- Closes the shoulder of a manipulator arm in a hot cell, where a horizontal tube meets a hanging trunk.
- Datum: the shoulder axis, where the two centre lines cross.
- Along the tube: the neighbouring sleeve, 121.6 mm outside, reaches from beyond 200 mm to 150 mm from the datum.
- Down the trunk, 90 mm in diameter: a thin cover, 91.2 mm outside, begins at 126 mm. This section must overlap it by 12 mm.
- At rest the trunk leans 17° from plumb into the cell, so the sleeve turns through 73°.
- The trunk swings from 30° toward the wall to 90° into the cell, where it lies level.
- Moving parts above the trunk reach 39 mm from the shoulder axis and are 92 mm wide. The trunk's top edge, 44 mm below the axis, swings at 63 mm from it.
- Must hold back cell air under gamma radiation and wash-down.
- 20 a year, on a press for pieces up to 500 mm.

The trunk moves through 120°, so I mould the elbow at its resting bend of 73° and let folds take the rest. The material is silicone, 0.6 mm thick, pressed over a core in two parts.

The level stretch has eight pleats, 7.5 mm deep. Round the bend there are 29 fine ones, 7 to 8 mm apart along the outside and 2.6 mm deep there, which flatten toward the inside. A plain arc of 92 mm radius would cut the corner by 22 mm. The sleeve therefore bulges outward by 22 mm in mid-bend, and at rest its outer wall stays about 70 mm from the shoulder axis, well clear of the parts that reach 39 mm. Inside the creases it is 67 mm, only 4 mm beyond the path of the trunk's top edge, so the sleeve may rub there as the arm rises to level; that has to be tried too.

Below the bend the skirt turns back up on itself at 77 mm depth, then runs down the trunk as a neck to 138 mm. The tuck is spare length for the level arm; whether it is enough has to be tried. A plug forms the space under the skirt. The upper mouth leaves 0.08 mm on the diameter for adhesive over its neighbour.

The part in CadQuery (millimetres):

```python
"""Left shoulder bellows."""

import math
import cadquery as cq

POSES = {
    "left": dict(hand=-1, side=11.5, fore=17, out=11, azimuth=58.5, tilt=18, twist=-97, link=-15),
    "right": dict(hand=1, side=-2.5, fore=12.5, out=20, azimuth=-44, tilt=43, twist=-7, link=12),
}
PRESS = 0.03
TUBE_COLLAR_D = 120
TRUNK_D = 90
BOOT_WALL, BOOT_GLUE, BOOT_PLAY = 0.6, 0.08, 0.4
BOOT_TAIL_BORE = TUBE_COLLAR_D + BOOT_PLAY
LAP = 2 * BOOT_WALL + BOOT_GLUE  # what a neck adds to the diameter of its seat
BOOT_CROWN = 2
BOOT_RING_Y = 200
BOOT_LAP_L = 3
ELBOWS = {"left": dict(end=69, bulge=22, slim=1, taper=8, folds=((8, 7.5), (29, 2.6)), hem=((69, 61), (77, 57.5), (72, 52.5)), tuck=(62, 50.5), neck=(60, 138)),
          "right": dict(end=184, bulge=3, slim=6, taper=3, folds=((7, 7.5), (19, 2.2), (8, 5)), hem=((186, 67), (195, 63), (190, 57)), tuck=(166, 51), neck=(164, 246))}
ELBOW_R, ELBOW_BEND, ELBOW_TAPER_L = 71, 92, 60
EAST = (1, 0, 0)
BOTH = (-1, 1)


def sin(a):
    return math.sin(math.radians(a))


def cos(a):
    return math.cos(math.radians(a))


class Ring:
    def __init__(self, plane, r, crown=False):
        self.plane, self.r, self.crown = plane, r, crown


def ribs(count, depth):
    """(share of the length, drop below the crown) for the creases of each pleat: three in a fine one, six in a deep one."""
    fine, deep = ((0.2, 0), (0.5, depth), (0.8, 0)), ((0.06, depth), (0.17, BOOT_CROWN), (0.38, 0), (0.62, 0), (0.83, BOOT_CROWN), (0.94, depth))
    fold = deep if depth > 2 * BOOT_CROWN else fine
    return [((k + share) / count, drop) for k in range(count) for share, drop in fold]


def across(y, z, lean):
    """The plane through (y, z) whose normal leans from straight down toward -y."""
    return cq.Plane(origin=(0, y, z), xDir=(0, cos(lean), -sin(lean)), normal=(0, -sin(lean), -cos(lean)))


def offset(plane, h):
    """The plane moved by h along its normal."""
    return cq.Plane(origin=plane.origin + plane.zDir * h, xDir=plane.xDir, normal=plane.zDir)


def neck(plane, start, end, seat_d):
    return [Ring(offset(plane, h), (seat_d - PRESS) / 2 + BOOT_WALL) for h in (start, end)]


def rolled(plane, spots):
    """Rings at (distance, radius), whose first three make a rounded edge."""
    return [Ring(offset(plane, h), r, k == 1) for k, (h, r) in enumerate(spots)]


def shoulder_bellows_rings(unit):
    """The origin is the shoulder, and the trunk hangs along -z. The folds flatten toward the inside of the bend, and the skirt hangs loose over its own neck."""
    fore, sizes = POSES[unit]["fore"], ELBOWS[unit]
    turn, trunk = 90 - fore, across(0, 0, 0)
    corner, arc = ELBOW_BEND * sin(turn / 2) / cos(turn / 2), ELBOW_BEND * math.radians(turn)
    level, hanging = BOOT_RING_Y - BOOT_LAP_L - corner, sizes["end"] - corner
    folds = []
    for start, length, (count, depth) in zip((-level, 0, arc), (level, arc, hanging), sizes["folds"]):
        for u, drop in ribs(count, depth)[2:-2] if start else ribs(count, depth)[1:-1]:
            run = start + u * length
            share = min(max(run / arc, 0), 1)
            bulge, slim = (sizes[word] * sin(180 * share) for word in ("bulge", "slim"))
            taper = sizes["taper"] * max(1 - (arc + hanging - run) / ELBOW_TAPER_L, 0) ** 2
            flatten, lean = drop / 2 * (start == 0), turn * (1 - share)
            r = ELBOW_BEND + bulge + slim - flatten
            plane = offset(across(ELBOW_BEND - r * cos(lean), r * sin(lean) - corner, lean), run - share * arc)
            folds.append(Ring(plane, ELBOW_R - slim - taper - drop + flatten))
    mouth = neck(across(0, 0, turn), -BOOT_RING_Y, BOOT_LAP_L - BOOT_RING_Y + 1, BOOT_TAIL_BORE + LAP)
    return mouth + folds[1:] + rolled(trunk, (*sizes["hem"], sizes["tuck"])) + neck(trunk, *sizes["neck"], TRUNK_D + LAP)


def lining(rings):
    """The rings of the inside, one wall from those of the outside."""
    sides = []
    for s in BOTH:
        spots = [ring.plane.origin + ring.plane.xDir * (s * ring.r) for ring in rings]
        normals = [(b - a).normalized().cross(cq.Vector(s, 0, 0)) for a, b in zip(spots, spots[1:])]
        sides.append([p + (m + n) * (BOOT_WALL / (1 + m.dot(n))) for p, m, n in zip(spots, normals[:1] + normals, normals + normals[-1:])])
    return [Ring(cq.Plane(origin=(a + b) * 0.5, xDir=b - a, normal=(b - a).cross(cq.Vector(EAST))), (b - a).Length / 2, ring.crown) for a, b, ring in zip(*sides, rings)]


def hide(rings):
    """The faces from ring to ring: rounded over each crown, straight elsewhere."""
    circles = [cq.Edge.makeCircle(ring.r).moved(ring.plane.location) for ring in rings]
    rounded = []
    for k, ring in enumerate(rings):
        if ring.crown:
            loft = cq.Solid.makeLoft([cq.Wire.assembleEdges([c]) for c in circles[k - 1:k + 2]])
            rounded.append(cq.Workplane(obj=loft).faces("%BSPLINE").val())
    return rounded + [cq.Face.makeRuledSurface(*circles[k:k + 2]) for k in range(len(rings) - 1) if not (rings[k].crown or rings[k + 1].crown)]


rings = shoulder_bellows_rings("left")

hose = cq.Solid.makeSolid(cq.Shell.makeShell(hide(rings + lining(rings)[::-1] + rings[:1])))

result = cq.Workplane(obj=hose)
```
